An office stamp's plastic body needs an outer cover that takes rubbing and knocks, without paint or plating. It also forms the sole on which the stamp stands.

Heights are from the paper, other positions from the middle.

- Body: 94 mm wide, heights 3 to 70, corner radius 7. Its side columns are 30.4 deep at the waist, 59.4 at the foot and 56 at the shoulder. A roof 74.4 wide rises through the top.
- The cover slides on from the front.
- Leg collars, 24.6 deep, fill the sides and top from height 63 up.
- Spring seats, 29.4 deep, reach from 39.6 sideways outward, up to height 11.6.
- A die of 63 x 43 passes through the sole.
- A 4 mm axle enters sideways at height 9.5 during assembly.
- Four feet, 5.5 x 8 x 2, are stuck under the sole at ±38.45 sideways and ±25.5 in depth. Together they may carry 100 N.
- 100,000 a year.

Bare stainless 304 needs no coating, and a progressive die makes it from strip at this volume. I take 1 mm sheet, bent round the body's 7 mm corners, which is an easy radius for that thickness.

The piece is a U with four ears that lie over the body's shoulders. Between the ears the top is open, 0.1 mm clear of the roof on each side. The sides follow the columns and overlap their waist by 0.4 mm front and rear.

The sole's opening is 71 x 50 mm, which leaves the die 4 mm at the ends and 3.5 mm front and rear. Notches for collars and seats have 0.2 mm of play, so these pieces also key the skin in place. The lower notch ends at height 11.8, just above the axle's top at 11.5.

Nothing hooks the sides at the top. They must be overbent so that they hug the columns.

CAD program (CadQuery, mm):

```python
"""Base skin."""

import cadquery as cq

PLAY = 0.2
SHEET, CUT_R = 1, 1  # thickness of the skins; corner radius of die-cut pieces
FOOT_T = 2
BASE_X, BASE_Y, BASE_TOP, BASE_R = 48, 30, 71, 8
FLOOR = FOOT_T + SHEET
EAR_X = 37.3
EAR_Y = 28.5
OPENING_X = 35.5
OPENING_Y = 25
SKIN_R, SIDE_R, NOTCH_R = 0.5, 2.5, 1.5
SKIN_SIDE = [(BASE_Y, 0), (BASE_Y, 9.5), (15.6, 21.3), (15.6, 52.5), (EAR_Y, 60.5), (EAR_Y, 75)]
COLLAR_Y = 12.3
COLLAR_Z = 63
SEAT_Y = 14.7
SEAT_TOP = 11.6
SEAT_IN = 39.6


def block(x, y, z0, z1):
    """A box centred on the z axis, from z0 up to z1."""
    return cq.Workplane("XY", origin=(0, 0, z0)).box(x, y, z1 - z0, centered=(True, True, False))


def base_block(inset):
    return (
        block(2 * (BASE_X - inset), 2 * BASE_Y, FOOT_T + inset, BASE_TOP - inset)
        .edges("|Y")
        .fillet(BASE_R - inset)
    )


column = (
    cq.Workplane("YZ")
    .polyline(SKIN_SIDE + [(-y, z) for y, z in reversed(SKIN_SIDE)])
    .close()
    .extrude(BASE_X, both=True)
    .edges("|X")
    .filter(lambda e: FOOT_T < e.Center().z < BASE_TOP)
    .fillet(SIDE_R)
)

opening = block(2 * OPENING_X, 2 * OPENING_Y, FOOT_T, FLOOR).edges("|Z").fillet(CUT_R)

collar = (
    block(2 * BASE_X, 2 * (COLLAR_Y + PLAY), COLLAR_Z, 2 * BASE_TOP)
    .edges("|X")
    .fillet(SKIN_R)
)

seat = (
    cq.Workplane("XY", origin=(SEAT_IN - PLAY, 0, -FLOOR))
    .box(
        BASE_X - SEAT_IN + PLAY,
        2 * (SEAT_Y + PLAY),
        SEAT_TOP + PLAY + FLOOR,
        centered=(False, True, False),
    )
    .edges("|X")
    .fillet(NOTCH_R)
)

skin = (
    base_block(0)
    .cut(base_block(SHEET))
    .intersect(column)
    .cut(block(2 * EAR_X, 2 * BASE_Y, COLLAR_Z, BASE_TOP))
    .cut(opening)
    .cut(collar)
    .cut(seat)
    .cut(seat.mirror("YZ"))
)

# corners of the ears and of the seat notches
result = (
    skin.edges("|Z")
    .filter(lambda e: EAR_X - PLAY < abs(e.Center().x) < SEAT_IN)
    .fillet(SKIN_R)
)
```
